Six wires enter a robot's hip hub from the side and must leave it forward. This piece holds them there, so that only the free loop outside the hub moves when the joint rolls ±90°.

With z along the roll axis, from the hub's rear face:
- Hub passage: x = −4.5 to 6, 13 mm across y, corner radius 1.5 mm, from z = 4.1 to 16.6.
- The hip mount closes it at z = 16.6. The mount is 2 mm thick there and has a 9 × 13 mm slot from x = −4.5 to 4.5.
- Wires: 1.2 mm, three by two at 1.3 mm pitch. They enter from +x around z = 6.85. A fixed bend needs 3.6 mm radius; a moving one should have 8 mm.
- The wires carry finished plugs and are already threaded when this piece goes in.
- Twelve a year, dry room.

The piece has to go over wires that already carry plugs, so its channel is open at the back and it slides in from the front. Curved lips and an open channel suit powder printing in PA12, tumbled smooth for the wires.

The body is 10.1 × 12.6 mm, 0.2 mm clear of the passage on each side. A narrower collar, 8.6 mm, goes on through the mount's slot and lines its metal edge. The step between them lies 0.1 mm under the mount, which traps the guide without a screw.

Inside, a way 2.8 mm wide takes two wires side by side. Its corner has 3 mm radius, which puts the centre of the innermost wire at 3.65 mm. At the mouth, two lips of 8 mm radius flare to either side. The loop rolls onto one or the other as the hip turns. But the body ends 3.15 mm past the mouth, so a plain lip would guide the wires through only 23° of the 90° and stop at a sharp edge, over which the loop could fold. The two upright edges where the lips end, at x = 5.8, are therefore rounded to 1 mm radius, which leaves 18° of each lip. The rounding only spares the insulation: a loop drawn tight over it would bend to 1.6 mm. Past the lips only slack keeps the moving bend at 8 mm, so the loop must be left long enough for that at both ends of the roll.

The model, in OpenSCAD:

```openscad
// Lead guide.

$fn = 96;
eps = 0.01;

LEAD_IN = 0.3;
SERVO_FACE = 13.5;  // middle plane to each lug face
SERVO_CROWN = 15.5;
DISC_T = 2;
WIRE_PITCH = 1.3;
ROLL_BEARING = [20, 27, 4];
ROLL_GAP = 5.5;
END_PLAY = 0.1;  // the hub between its flange and the horn
HORN_SHOULDER = 0.3;
HORN_GAP = 0.5;
HUB_Z = SERVO_CROWN - SERVO_FACE + HORN_GAP + DISC_T + HORN_SHOULDER;
REAR_BEARING_Z = HUB_Z + END_PLAY;
WINDOW_Z = REAR_BEARING_Z + ROLL_BEARING[2] + ROLL_GAP / 2;
FRONT_BEARING_Z = WINDOW_Z + ROLL_GAP / 2 + ROLL_BEARING[2];
HUB_JOURNAL_L = FRONT_BEARING_Z - HUB_Z;
HUB_WINDOW_Z = WINDOW_Z - HUB_Z;
HUB_FLANGE_T = 4;
HUB_KEY_DEPTH = 1;
HUB_L = HUB_JOURNAL_L + HUB_FLANGE_T;
HUB_BRIDGE_X = -4.5;
HUB_PASSAGE = [10.5, 13, 1.5];
EDGE_ROUND = 1;
GUIDE_PLAY = 0.2;
GUIDE_WAY_X = -2.3;
GUIDE_WAY_W = 2.8;
GUIDE_BEND = 3;
GUIDE_LIP = 8;
GUIDE_MOUTH = GUIDE_WAY_X + 1.5 * WIRE_PITCH + GUIDE_BEND;
MOUNT_FLOOR = 2;
STEM_W = 12;
STEM_WALL = 1.5;
MOUNT_SLOT = [STEM_W - 2 * STEM_WALL, HUB_PASSAGE[1], HUB_PASSAGE[2]];

foot = HUB_WINDOW_Z - ROLL_GAP / 2 + GUIDE_PLAY;
shoulder = HUB_L - HUB_KEY_DEPTH - GUIDE_PLAY / 2;
top = HUB_L - HUB_KEY_DEPTH + MOUNT_FLOOR;
face = GUIDE_MOUTH - GUIDE_BEND;
roof = HUB_WINDOW_Z + 1.5 * WIRE_PITCH;
lip_end = HUB_BRIDGE_X + HUB_PASSAGE[0] - GUIDE_PLAY;

function arc(centre, r, from, to, steps, first = 0) =
    [for (i = [first:steps])
        let (a = from + (to - from) * i / steps)
        centre + r * [cos(a), sin(a)]];

// A passage's outline less the play all round, drawn in further by inset.
module outline(passage, inset = 0) {
    corner = passage[2];
    hull()
        for (x = [GUIDE_PLAY + corner, passage[0] - GUIDE_PLAY - corner],
             side = [-1, 1])
            translate([HUB_BRIDGE_X + x, side * (passage[1] / 2 - GUIDE_PLAY - corner)])
                circle(corner - inset);
}

// the body, and the collar that lines the mount's slot
module body() {
    hull() {
        translate([0, 0, foot])
            linear_extrude(LEAD_IN)
                outline(HUB_PASSAGE, LEAD_IN);
        translate([0, 0, foot + LEAD_IN])
            linear_extrude(shoulder - foot - LEAD_IN)
                outline(HUB_PASSAGE);
    }
    translate([0, 0, foot + LEAD_IN])
        linear_extrude(top - foot - LEAD_IN)
            outline(MOUNT_SLOT);
}

// their way, round one fixed bend
module wires() {
    rotate([90, 0, 0])
        linear_extrude(GUIDE_WAY_W, center = true)
            polygon(concat(
                [[HUB_BRIDGE_X, 0], [HUB_PASSAGE[0], 0], [HUB_PASSAGE[0], roof]],
                arc([GUIDE_MOUTH, roof + GUIDE_BEND], GUIDE_BEND, 270, 180, 24),
                [[face, top + eps], [HUB_BRIDGE_X, top + eps]]
            ));
}

// the lips, on which the loop bends
module lips() {
    lip_centre = [GUIDE_MOUTH, GUIDE_WAY_W / 2 + GUIDE_LIP];
    // the space before the body, into which the lips' ends are rounded
    round_x = lip_end - EDGE_ROUND;
    round_y = lip_centre[1]
        - sqrt(pow(GUIDE_LIP - EDGE_ROUND, 2) - pow(round_x - GUIDE_MOUTH, 2));
    turn = atan2(round_y - lip_centre[1], round_x - GUIDE_MOUTH);
    side = concat(
        arc(lip_centre, GUIDE_LIP, -90, turn, 10),
        arc([round_x, round_y], EDGE_ROUND, turn, 0, 20, first = 1),
        [[lip_end + 1, round_y]]
    );
    linear_extrude(roof)
        polygon(concat(
            side,
            [for (i = [len(side) - 1:-1:0]) [side[i][0], -side[i][1]]]
        ));
}

// The rounded upper edges of the way.
module way_rounds() {
    w = GUIDE_WAY_W / 2 + EDGE_ROUND;
    translate([HUB_BRIDGE_X, 0, top - EDGE_ROUND])
        rotate([90, 0, 90])
            linear_extrude(face - HUB_BRIDGE_X)
                difference() {
                    translate([-w, 0])
                        square([2 * w, EDGE_ROUND + eps]);
                    for (side = [-1, 1])
                        translate([side * w, 0])
                            circle(EDGE_ROUND);
                }
}

difference() {
    body();
    wires();
    lips();
    way_rounds();
}
```
